This tube carries the boom block of an inspection drone and is held in the aircraft's pod. Distances are from its front end.

- Front: fixed for good in a 16.4 mm bore, 32 mm deep.
- Pod: a U-shaped seat for a 16 mm tube, from 60 mm to just past 101 mm.
- Two M3 screws go down into the pod at 67 and 95 mm. A saddle holds the tube down; its two 5.6 mm bosses surround the screws and must bear on the inside of the tube's lower wall.
- A 4 mm gel hose crosses the tube from top to bottom, centred at 21 mm. A 1.8 mm lead enters there too and runs aft inside.
- Load: a 10 N push at 20° to the tube, at a point 190 mm ahead of the front end and 37 mm above the axis: 9.4 N aft and 3.4 N downwards.
- Outdoors. 40 a year.

The neighbours ask for a 16 mm outside diameter, and the lead needs a clear inside. Stock 7075 tube with a 1 mm wall gives both. It is sawn to 101 mm and anodised.

One set-up cuts all openings, because they all run vertically. A 14 x 7 mm slot goes through both walls for the hose and lets the lead in. At each screw the upper wall has a 6 mm hole and the lower wall a 3.2 mm hole. The saddle's bosses pass the larger hole and stand on the lower wall, so tightening the screws clamps that wall and cannot flatten the tube.

At the front screw the downward part alone gives 3.4 x 257 = 870 N·mm; the aft part acts above the axis and relieves this. With both holes taken out, the section has about 100 mm³ of modulus left, so the nominal stress is at most 9 MPa, and about three times that, 27 MPa, at the edges of the holes. The slot sees about the same. Both are far below what 7075 carries.

The model, in FreeCAD:

```python
"""Stub tube. Its front end is at y = -222 and its axis at z = 50; y points aft and z up."""

import FreeCAD as App
import Part
from FreeCAD import Vector

TUBE_D = 16
TUBE_WALL = 1
CLEAR_M3 = 3.2
STUB_Z, STUB_YS = 50, (-222, -121)  # height of the axis; front and rear ends
STUB_BOLTS = (-155, -127)
STUB_SLOT_Y = -201
STUB_SLOT = (14, 7)
SADDLE_HOLE = 6
Y, Z = Vector(0, 1, 0), Vector(0, 0, 1)


def rods(starts, way, d, length):
    """Round rods from each start along way."""
    return [Part.makeCylinder(d / 2, length, Vector(*p), way) for p in starts]


def slot(y, z, length, width, height):
    """An upright slot cutter centred on x = 0 and y, long in y, from z up."""
    r = width / 2
    h = length / 2 - r
    a, b = Vector(r, y - h, z), Vector(r, y + h, z)
    c, d = Vector(-r, y + h, z), Vector(-r, y - h, z)
    outline = Part.Wire([
        Part.LineSegment(a, b).toShape(),
        Part.Arc(b, Vector(0, y + length / 2, z), c).toShape(),
        Part.LineSegment(c, d).toShape(),
        Part.Arc(d, Vector(0, y - length / 2, z), a).toShape(),
    ])
    return Part.Face(outline).extrude(Z * height)


front = [(0, STUB_YS[0], STUB_Z)]
stub_length = STUB_YS[1] - STUB_YS[0]
stub = rods(front, Y, TUBE_D, stub_length)[0]
stub = stub.cut(rods(front, Y, TUBE_D - 2 * TUBE_WALL, stub_length)[0])

stub = stub.cut(slot(STUB_SLOT_Y, STUB_Z - TUBE_D, *STUB_SLOT, 2 * TUBE_D))
for hole in rods([(0, y, STUB_Z - TUBE_D) for y in STUB_BOLTS], Z, CLEAR_M3, 2 * TUBE_D):
    stub = stub.cut(hole)
for hole in rods([(0, y, STUB_Z) for y in STUB_BOLTS], Z, SADDLE_HOLE, TUBE_D):
    stub = stub.cut(hole)

result = stub.removeSplitter()
Part.show(result)
```
